This is the white ring round the waist of a robot-head desk vacuum. It joins the chassis below to the dome above, and is what the hand grips.

Take the plane of its lower edge as datum, z up. Below it lies the chassis rim, radius 42. A spigot of radius 40.45 rises from that to z = 2.5, with keyways 1.4 wide at 90°, 200° and 340°. The dome's lower edge comes to z = 16.2. It is 1.6 thick with an outer radius of 40.4, and must be held from spreading or slipping inward. Chassis parts inside reach radius 39.7 at the foot and 37.7 at z = 14.2, and above that stay within 37. Screws between dome and chassis pull the stack together.

The whole product may be 95 mm across and must survive a 0.75 m fall. Quantity: 200,000 a year.

The screws already pull dome and chassis together, so the ring can simply be clamped between them and needs no fasteners of its own. It is moulded in ABS, white through, so a scratch does not show another colour.

The outside is about 85 mm across, half a millimetre proud of the chassis rim, with a 1.7 mm wall. At the top, a ledge turns inward at z = 16.2 and carries the dome. On it the dome's edge stands in a groove 2 mm wide, between an outer lip and a low inner rim, so it can move neither out nor in. The lip hides the joint and ends in a 1.4 mm rounded edge for the hand.

Three 1 mm keys run down the bore into the keyways and stop the ring from turning when the user twists the product. Ledge and keys draw along the axis, so a plain two-plate tool makes it.

The part in build123d (millimetres):

```python
"""Band."""

from math import radians, tan
from build123d import *

BAND_H = 18.2
WALL = 1.6
RIB = 1.0
DRAFT = 1.0
BORE_DRAFT = 0.6  # outside, bore and keys
PLAY = 0.1
LEAD_IN = 0.3
POST_ANGLES = (90, 200, 340)
BAND_R, BAND_EDGE_R = 42.5, 1.4
BAND_LIP_R = 40.6
BAND_LEDGE_R, DOME_SUNK = 37.5, 2
KEY_W = 1.0  # one key at each of POST_ANGLES
BAND_BORE_R = BAND_R - WALL


def lean(height, angle=DRAFT):
    return height * tan(radians(angle))


def outline(plane, *corners):
    """A sketch through the corners (u, v), rounded where a third number gives a radius."""
    with BuildSketch(plane) as sketch:
        Polygon(*[corner[:2] for corner in corners], align=None)
        for u, v, radius in (corner for corner in corners if len(corner) == 3):
            fillet(sketch.vertices().sort_by_distance((u, v, 0))[0], radius)
    return sketch.sketch


def block(length, width, start, end, draft=BORE_DRAFT, radius=0, at=(0, 0)):
    """A drafted block along z: length x width at start, and smaller toward end (larger, if the draft is negative)."""
    with BuildPart() as solid:
        for z, less in ((start, 0), (end, lean(abs(end - start), draft))):
            with BuildSketch(Plane.XY.offset(z)), Locations(at):
                if radius:
                    RectangleRounded(length - 2 * less, width - 2 * less, radius - less)
                else:
                    Rectangle(length - 2 * less, width - 2 * less)
        loft(ruled=True)
    return solid.part


ledge, slim = BAND_H - DOME_SUNK, lean(BAND_H, BORE_DRAFT) / 2
under = ledge - WALL
with BuildPart() as band:
    revolve(outline(Plane.XZ, (BAND_BORE_R + LEAD_IN, 0), (BAND_R + slim, 0), (BAND_R - slim, BAND_H, BAND_EDGE_R), (BAND_LIP_R, BAND_H, 0.3),
                    (BAND_LIP_R, ledge), (BAND_LEDGE_R + RIB + PLAY, ledge), (BAND_LEDGE_R + RIB + PLAY, ledge + 0.6), (BAND_LEDGE_R + RIB - LEAD_IN, ledge + 1),
                    (BAND_LEDGE_R, ledge + 1), (BAND_LEDGE_R, under), (BAND_BORE_R - 2 * slim, under, 0.6), (BAND_BORE_R, LEAD_IN)), Axis.Z)
    for angle in POST_ANGLES:
        add(block(2, KEY_W, LEAD_IN, under + PLAY, -BORE_DRAFT, at=(BAND_BORE_R - 0.2, 0)).rotate(Axis.Z, angle))

result = band.part
```
